Two ASA half-shells form a hollow float for a pool cleaner, and this piece joins them. Their open rims face each other, 76 mm across outside and 71.6 mm inside, with 2.2 mm walls, and must come out concentric.

The joint has to stay watertight at 3 m depth, which is 0.3 bar. If one side leaks all the same, the float must keep lifting; it displaces about 205 ml, weighs 50 g, and each half holds about 80 ml. Its widest line rubs on pool walls and comes to rest against a 32 mm tube, so nothing may stand out past the shells. Sun, chlorinated or salt water. One per cleaner, 30,000 a year.

A plain ring would join the shells but leave one room, and a single leak would sink the float. So the ring is filled in: a 1.8 mm bulkhead makes two sealed rooms. With one flooded, 205 − 50 − 80 leaves about 75 g of lift. The bulkhead then carries 0.3 bar on one side: 0.75 × 0.03 × (34/1.8)² = 8 MPa, which ASA bears easily.

ASA is also what the shells are made of, so the rims weld to it. On each face a 4 mm spigot, 71.2 mm across, enters the shell with 0.2 mm all round and centres it. Its edge is bevelled to lead in. The outside is flush at 76 mm.

Both faces are the same, so it cannot go in the wrong way round, and it is injection moulded in a two-part tool parted at its middle.

CAD program (CadQuery, mm):

```python
"""Float band. The joining ring of the float. Its spigots and its bulkhead, which makes two sealed rooms"""

import cadquery as cq

FLOAT_R = 38
FLOAT_WALL = 2.2
BAND_T, BAND_SPIGOT = 1.8, 4

half, spigot = BAND_T / 2, FLOAT_R - FLOAT_WALL - 0.2
top = half + BAND_SPIGOT
upper = [(FLOAT_R, half), (spigot, half), (spigot - 0.1, top - 0.4), (spigot - 0.5, top), (spigot - 1.5, top), (spigot - 1.7, half), (0, half)]
band = (
    cq.Workplane("XZ")
    .polyline(upper + [(r, -z) for r, z in upper[::-1]])
    .close()
    .revolve(360, (0, 0, 0), (0, 1, 0))
)

result = band
```
